The drive sprocket of a tracked vehicle overhangs the hull wall, and its shaft needs a sealed bearing carrier, 80 a year. Distances are outward from the wall's outer face. The 3 mm wall has an 80.5 mm hole and eight 9 mm holes on 115 mm; M8 screws pass on through a gearbox adapter behind it, which has an 80 mm register. The shaft is 35 mm, with a 42 mm collar from 25 to 58 mm and a 35 x 72 x 17 bearing on each side of it. A 35 x 72 x 10 lip seal goes outside them. The sprocket's middle is at 123 mm, where the track pulls with up to 6.6 kN when a stone jams it. A frame plate with four M6 screws on 85 mm, at the same angles as four of the wall's eight holes, bolts to the outer end, over a 2 mm shim, at 92 mm. It runs in mud and water.

Both bearings and the seal are 72 mm outside, so one straight bore takes all three and is turned in one chucking, which keeps the bearings in line. A shoulder 8 mm out from the wall stops the inner bearing; a circlip in a 75 mm groove holds the outer one.

I turn it from 6061-T6 hollow bar, 102 mm long. The 98 mm barrel leaves a 13 mm wall, enough for M6 threads on 85 mm. Where it leaves the flange, 6.6 kN x 111 mm = 733 N m acts on 65,000 mm³: 11 MPa, so aluminium is ample.

A 12 mm pilot passes through the wall and centres the gearbox adapter directly, so the thin sheet locates nothing. The flange is 140 mm across and 12 thick. Its O-ring groove lies outside the screws, so water can't reach their holes between flange and wall; 1.5 mm of depth squeezes a 2 mm cord by a quarter.

The model, in CadQuery:

```python
"""Drive housing."""

import cadquery as cq

TUB_HALF = 317
TRACK_X = 440
B6207 = (35, 72, 17, 47)
GAP, PLATE = 50, 6
PLATE_U = GAP / 2 + PLATE
DRIVE_FLANGE = 140
DRIVE_FLANGE_T = 12
DRIVE_PILOT = 80
PILOT_L = 12
ORING = 128
ORING_GROOVE = 2.7
ORING_DEPTH = 1.5
BOX_PCD = 115
BOX_BOLTS = 8
HOUSING_X, SHIM_T = TUB_HALF, 2
HOUSING_L, HOUSING_D, HOUSING_PCD, HOUSING_FLOOR, HOUSING_THREAD = TRACK_X - PLATE_U - SHIM_T - HOUSING_X, 98, 85, 8, 16
COLLAR_L = 33
CIRCLIP_T = 2.5
CIRCLIP_GROOVE = 75
COLLAR_X = HOUSING_X + HOUSING_FLOOR + B6207[2]
CIRCLIP_X = COLLAR_X + COLLAR_L + B6207[2]

milled = True

seat, groove, barrel, pilot = B6207[1] / 2, CIRCLIP_X - HOUSING_X, HOUSING_D / 2, (DRIVE_PILOT - 0.05) / 2
housing = (
    cq.Workplane("XZ")
    .polyline([
        (seat - 4, -PILOT_L), (pilot - 1, -PILOT_L), (pilot, 1 - PILOT_L), (pilot, 0), (DRIVE_FLANGE / 2, 0), (DRIVE_FLANGE / 2, DRIVE_FLANGE_T - 1),
        (DRIVE_FLANGE / 2 - 1, DRIVE_FLANGE_T), (barrel, DRIVE_FLANGE_T), (barrel, HOUSING_L - 1), (barrel - 1, HOUSING_L),
        (seat + 0.8, HOUSING_L), (seat, HOUSING_L - 1.5), (seat, HOUSING_FLOOR), (seat - 4, HOUSING_FLOOR),
    ])
    .close()
    .revolve(360, (0, 0, 0), (0, 1, 0))
)
housing = housing.cut(
    cq.Workplane("XY").workplane(offset=groove).circle(CIRCLIP_GROOVE / 2).extrude(CIRCLIP_T + 0.15)
)
if milled:
    housing = housing.cut(
        cq.Workplane("XY").circle(ORING / 2 + ORING_GROOVE).circle(ORING / 2).extrude(ORING_DEPTH)
    )
housing = housing.cut(
    cq.Workplane("XY").polarArray(BOX_PCD / 2, 0, 360, BOX_BOLTS).circle(9 / 2).extrude(DRIVE_FLANGE_T)
)
housing = housing.cut(
    cq.Workplane("XY").workplane(offset=HOUSING_L)
    .polarArray(HOUSING_PCD / 2, 45, 360, 4).circle(6 / 2).extrude(-HOUSING_THREAD)
)

result = housing
```
